In a mower's deck lift, two pieces like this turn 34.5° each way about the front pivots and carry the deck by its front lugs. From the pivot, y rearward and z up with the deck at middle height, the piece is welded round a 30 mm boss at the origin and a 20 mm cross tube at (15.6, 110.9). A 10 mm deck pin passes through at (150, 0). An M8 shoulder screw for a tie bar is fixed at (11.8, 84.2). The pin brings about 100 N down and, on a side slope, up to 66 N sideways. The tie bar pulls with up to about 400 N. The lift works in wet clippings, and 1,200 pieces are needed a year.

All four interfaces lie in one plane, so a flat bell crank does the job. I laser-cut it from S235.

The thickness follows from the tie bar's screw: behind the relief under its shoulder, 8 mm leaves its M8 thread about 5 mm of grip, and a thin nut locks it. It also suits the side load. 66 N on the 127 mm beyond the hub, across a section about 43 × 8 mm, bends the arm with 18 MPa.

The hub has a radius of 23 mm, which leaves 8 mm round the boss for welding. The arm tapers to a radius of 14 at the deck pin, because bending falls toward the end. The upright arm ends in a radius of 17 round the cross tube. A 15 mm fillet joins the arms in the corner where they pull against each other.

The pin's hole is drilled to 10.2 mm. Holes for boss and tube have 0.2 to 0.3 mm of play, so the parts slip together before welding.

CAD program (CadQuery, mm):

```python
"""Front crank, drawn flat with the pivot at the origin: x here is the brief's y (rearward), y here is its z (up)."""

import math
import cadquery as cq

ARM = 150
CRANK_T = 8
LEAN = 8
TIE_R = 85
TUBE_R = 112
LEVER_W = 34
TUBE_D = 20
CRANK_R = 23
BOSS_D = 30
SHOULDER_M = 8
SLEEVE_BORE = 10.2


def polar(r, angle, about=(0, 0)):
    return about[0] + r * math.cos(math.radians(angle)), about[1] + r * math.sin(math.radians(angle))


def upright(r):
    """A place on a crank's upright arm, from its pivot."""
    return polar(r, 90 - LEAN)


def arm(length, angle, end_r):
    """An arm from the pivot, tapering from CRANK_R to end_r round its far end."""
    end = polar(length, angle)
    spread = math.degrees(math.acos((CRANK_R - end_r) / length))
    return (
        cq.Workplane("XY")
        .moveTo(*polar(CRANK_R, angle - spread))
        .lineTo(*polar(end_r, angle - spread, end))
        .threePointArc(polar(end_r, angle, end), polar(end_r, angle + spread, end))
        .lineTo(*polar(CRANK_R, angle + spread))
        .threePointArc(polar(CRANK_R, angle + 180), polar(CRANK_R, angle - spread))
        .close()
        .extrude(CRANK_T)
    )


def crank(top):
    """A bell crank about the origin: the level arm carries the deck, the upright one the tie bar."""
    return (
        arm(ARM, 0, 14)
        .union(arm(top, 90 - LEAN, LEVER_W / 2))
        .edges("|Z")
        .edges(cq.selectors.NearestToPointSelector((CRANK_R, CRANK_R, CRANK_T / 2)))
        .fillet(15)
        .pushPoints([(0, 0)])
        .circle(BOSS_D / 2 + 0.1)
        .pushPoints([(ARM, 0)])
        .circle(SLEEVE_BORE / 2)
        .pushPoints([upright(TIE_R)])
        .circle(SHOULDER_M / 2)
        .cutBlind(CRANK_T)
    )


plate = (
    crank(TUBE_R)
    .pushPoints([upright(TUBE_R)])
    .circle(TUBE_D / 2 + 0.15)
    .cutBlind(CRANK_T)
)

result = plate
```
